- Closes the round opening in a robot's lower arm through which the shoulder screws are tightened. It must keep out spatter, show no fasteners, and come off for service with a lever.
- Opening, measured from its floor: bore 128 mm up to 14 mm; then a recess 137 mm across up to 17 mm, where the arm's surface lies. A pry notch, 8 mm across and centred 70 mm from the axis, is cut through the recess's edge, down to 12.5 mm.
- Inside: a steel ring 125 mm across, 3 mm high. Nine screw heads stand on it, up to 13 mm from the floor and out to 59 mm radius.
- The arm is cast aluminium. No load but its own weight and knocks.
- One per robot, 300 a year.

With no screws allowed, the cap holds by its own rim. It is a shallow cup, turned from 6061-T6, the same metal family as the arm, so heat does not loosen it.

The rim is 128.1 mm across, 0.1 mm over the bore, and 3.05 mm thick. Even if the rim took all the squeeze, the stress would be 70,000 × 0.1 / 128 = 55 MPa. It stays elastic and can be fitted again.

The rim is 8 mm long and ends 6 mm above the floor, clear of the steel ring. Its 122 mm bore leaves 2 mm beside the screw heads. The 3 mm face is 136 mm across, rests on the recess and ends flush with the arm. Its inner side lies 14 mm from the floor, 1 mm above the heads. The pry notch reaches under its edge.

CAD program (CadQuery, mm):

```python
"""Shoulder cap. z = 0 is the rim's free end, 6 mm above the opening's floor; z points out of the arm."""

import cadquery as cq

LEAD = 0.5  # lead-in chamfer of seats and spigots
CAP_D, CAP_THICK, CAP_SPIGOT, CAP_GRIP = 136, 3, 128, 0.1
SPIGOT_DEPTH = 8

cap = (
    cq.Workplane("XY", origin=(0, 0, SPIGOT_DEPTH))
    .circle(CAP_D / 2)
    .extrude(CAP_THICK)
    .edges("%CIRCLE")
    .chamfer(LEAD)
)

spigot = (
    cq.Workplane("XY")
    .circle((CAP_SPIGOT + CAP_GRIP) / 2)
    .circle((CAP_SPIGOT - 6) / 2)
    .extrude(SPIGOT_DEPTH)
    .faces("<Z")
    .edges()
    .chamfer(LEAD)
)

result = cap.union(spigot)
```
